A 50 W halogen lamp hangs under the cover of a wafer cleaner and dries the wafer below. This part encloses it and holds its window, so that mist of water, ammonia and peroxide stays out. The lamp is changed from below by hand.

Measure downward from the lower face of the lamp's boss, a flange of 68 diameter. Below that face the boss has a neck of 57, 3 long, with an O-ring 57 × 2. An M60 × 2 male thread follows, from 3 to 12. A loose aluminium sleeve, 55 outside and 40 long, stands from 12 to 52 round the lamp. Against its end lies a quartz window, 55 × 2, which must be sealed with an O-ring 49 × 3 on its lower side.

The wafer lies 97 below the face, and a moving arm passes 50 from the axis. A cut-out on the boss trips at 90 °C. We build 40 a year.

Heat and chemistry together point to PTFE, which stands both well beyond 90 °C. All features are round, so it is turned and bored from hollow bar.

The body is 68 across, flush with the flange, and 60 long. That leaves 37 above the wafer and 16 to the passing arm. Screwed home on the flange, it needs no judgement from whoever changes the lamp: the depths set the seal. The ledge lies 2.4 below the window, so the 3 mm O-ring is squeezed by a fifth, or 0.6, when cold. From 20 to 90 °C the 44.4 of PTFE between the boss's end and the ledge grows by 0.40, and the sleeve by only 0.06. That leaves a squeeze of 0.26, or 9%, which is too little: a static O-ring wants about 15%, and 0.1 lost on each of ring, sleeve and ledge would take it all. So the part as drawn doesn't surely seal when hot. The ledge must lie 2.2 below the window (LAMP_RING_ROOM), which gives a squeeze of 0.8, or 27%, when cold and 0.46, or 15%, at 90 °C. The sleeve takes the reaction, and the lamp bears nothing.

At the top, a plain bore of 60.2 closes on the neck's O-ring, with a tapered mouth to lead it in. Below the thread, its core bore of 57.8 runs on by 4. The window has 0.4 of play in its bore of 55.4, and light leaves by an opening of 46. The wall is still 4 thick outside the thread.

The model, in build123d:

```python
"""Lamp housing. Screwed home on the boss's flange, it squeezes the window's O-ring by a fifth when cold.

z points up, from the boss's upper face; the flange's lower face is at z = -9.
"""

from math import radians, tan
from build123d import *

DOWN = (0, 0, -1)
LAMP_D = 68
LAMP_H = 69
LAMP_THREAD = 60
LAMP_FLANGE = 9
LAMP_BOSS_H = 21
LAMP_NECK_BORE = 60.2
LAMP_WINDOW, LAMP_SHIELD, LAMP_RING, LAMP_RING_ROOM = (55, 2), (52, 55, 40), (49, 3), 2.4
STANDING = (Align.CENTER, Align.CENTER, Align.MIN)
CUT = Mode.SUBTRACT


def facing(at, way):
    """The place whose z axis points that way."""
    return Location(Plane(at, z_dir=way))


def disc(d, z0, z1, at=((0, 0),), mode=Mode.ADD):
    with Locations(*[(x, y, z0) for x, y in at]):
        Cylinder(d / 2, z1 - z0, align=STANDING, mode=mode)


def bore(d, z0, z1, at=((0, 0),)):
    disc(d, z0, z1, at, CUT)


def lead_in(d, size, way, *mouths, angle=45):
    """Widens the mouths of holes by size a side."""
    with Locations(*[facing(mouth, way) for mouth in mouths]):
        Cone(d / 2 + size, d / 2, size / tan(radians(angle)), align=STANDING, mode=CUT)


LAMP_THREAD_FROM, WINDOW_Z = -LAMP_FLANGE - 3, -LAMP_BOSS_H - LAMP_SHIELD[2] - LAMP_WINDOW[1]

ledge, run_out = WINDOW_Z - LAMP_RING_ROOM, -LAMP_BOSS_H - 1
with BuildPart() as housing:
    disc(LAMP_D, -LAMP_H, -LAMP_FLANGE)
    chamfer(housing.edges().group_by(Axis.Z)[0], 2)
    bore(LAMP_THREAD, run_out, -LAMP_FLANGE)
    bore(LAMP_NECK_BORE, LAMP_THREAD_FROM, -LAMP_FLANGE)
    lead_in(LAMP_NECK_BORE, 0.4, DOWN, (0, 0, -LAMP_FLANGE), angle=30)
    bore(LAMP_THREAD - 2.2, run_out - 4, run_out)
    bore(LAMP_WINDOW[0] + 0.4, ledge, run_out)
    bore(LAMP_RING[0] - 3, -LAMP_H, ledge)

result = housing.part
```
